Please design the rigid piece that holds the wearer's left thigh to the exoskeleton's leg from behind.

It mounts on a flat face, 32 mm wide, on the leg's inward side, with two M4 threads 26 mm apart, one ahead of the other. The face is 27 mm high and ends 5.5 mm below the threads' centres. Take the point midway between them as datum. The thigh's centre lies 81 mm inward and 45 mm lower. A strap 50 mm wide and 2 mm thick lines the inside and goes on round the thigh; it is held near the free end by two M4 screws, 26 mm apart across its width. Over it comes 8 mm of foam. Thighs measure about 530 mm round.

The thigh pushes rearward with up to 400 N. Nothing hard may stand out toward the wearer. Sweat and disinfectant wipes. 50 a year.

A strap alone would let the thigh sink back, so the brace is a stiff hook: a 38 mm flat on the leg, then 85 degrees round the back of the thigh, then a short straight tail. The inner radius is 90 mm, which leaves 80 at the skin after strap and foam.

I cut it by laser from 5 mm 6061-T6 and roll the bend. At eighteen times its thickness, the radius is gentle enough for the hardened sheet. Once bent and threaded, it is anodised against sweat and wipes.

The 400 N acts about 78 mm from the flat and bends its end with 31 Nm. There the blank is 84 mm high, since it sweeps up to the screws, and shared over all of that the stress would be about 90 MPa. But the leg's face backs only the top 20 mm, so the moment crowds toward the screws. I reckon that about 40 mm of the height carries it, which makes about 190 MPa. The sheet yields at 240 or more, so it holds, but with a margin of only 1.3: load the first one with 400 N and check that it springs back. Toward the tail it narrows to the strap's 50 mm.

The mounting screws are countersunk in the inner face. The strap's two screws go into threads in the tail, so no nuts are needed.

The model, in CadQuery:

```python
"""Left thigh brace.

Drawn from the front edge of the flat, level with the thigh's centre: x points rearward, y down and z inward.
The brief's datum, midway between the leg's two threads, is at (19, -45, 0).
"""

import math
import cadquery as cq

BRACE_R = 90
BRACE_FLAT = 38
BRACE_SCREWS = (-13, 13)
BRACE_T, BRACE_ARC, BRACE_TAIL, BRACE_DROP, STRAP_SCREWS = 5, 85, 16, 45, (-13, 13)
CLEARANCE = {3: 3.4, 4: 4.5, 5: 5.5, 6: 6.6}

allowance = math.radians(BRACE_ARC) * (BRACE_R + 0.5 * BRACE_T)
length = BRACE_FLAT + allowance + BRACE_TAIL
top = BRACE_DROP + 14


def slant(x):
    """The y of the blank's sloping edge, at x along the flat blank."""
    start = BRACE_FLAT - 2
    return -top + (top - 25) * (x - start) / (length - start)


def curl(shape, share=1):
    """Turns a shape about the bend's axis, by a share of its angle."""
    centre = BRACE_T + BRACE_R
    return shape.rotate(cq.Vector(BRACE_FLAT, 0, centre), cq.Vector(BRACE_FLAT, 1, centre), -BRACE_ARC * share)


def section(share):
    low = slant(BRACE_FLAT + allowance * share)
    corners = [(low, 0), (25, 0), (25, BRACE_T), (low, BRACE_T)]
    return curl(cq.Wire.makePolygon([cq.Vector(BRACE_FLAT, y, z) for y, z in corners], close=True), share)


# The leg's mounting face, with its countersunk screws
mount = (
    cq.Workplane("XY")
    .polyline([(0, 25), (0, -top), (BRACE_FLAT - 2, -top), (BRACE_FLAT, slant(BRACE_FLAT)), (BRACE_FLAT, 25)])
    .close()
    .extrude(BRACE_T)
    .edges("|Z and <X")
    .fillet(8)
    .edges(cq.selectors.NearestToPointSelector((BRACE_FLAT - 2, -top, BRACE_T / 2)))
    .fillet(10)
    .faces(">Z")
    .workplane(origin=(0, 0, 0))
    .pushPoints([(BRACE_FLAT / 2 + x, -BRACE_DROP) for x in BRACE_SCREWS])
    .cskHole(CLEARANCE[4], 2.24 * 4, 90)
)

# Round the back of the thigh
bend = cq.Solid.makeLoft([section(k / 8) for k in range(9)])

# The tail, with the threads that hold the strap, drawn flat and then turned into place
tail_end = BRACE_FLAT + BRACE_TAIL
tail = (
    cq.Workplane("XY")
    .polyline([(BRACE_FLAT, 25), (BRACE_FLAT, slant(BRACE_FLAT + allowance)), (tail_end, -25), (tail_end, 25)])
    .close()
    .extrude(BRACE_T)
    .edges("|Z and >X")
    .fillet(6)
    .faces(">Z")
    .workplane(origin=(0, 0, 0))
    .pushPoints([(tail_end - BRACE_TAIL / 2, y) for y in STRAP_SCREWS])
    .cskHole(4, 5, 90)
)

result = mount.union(cq.Workplane(obj=bend)).union(curl(tail))
```
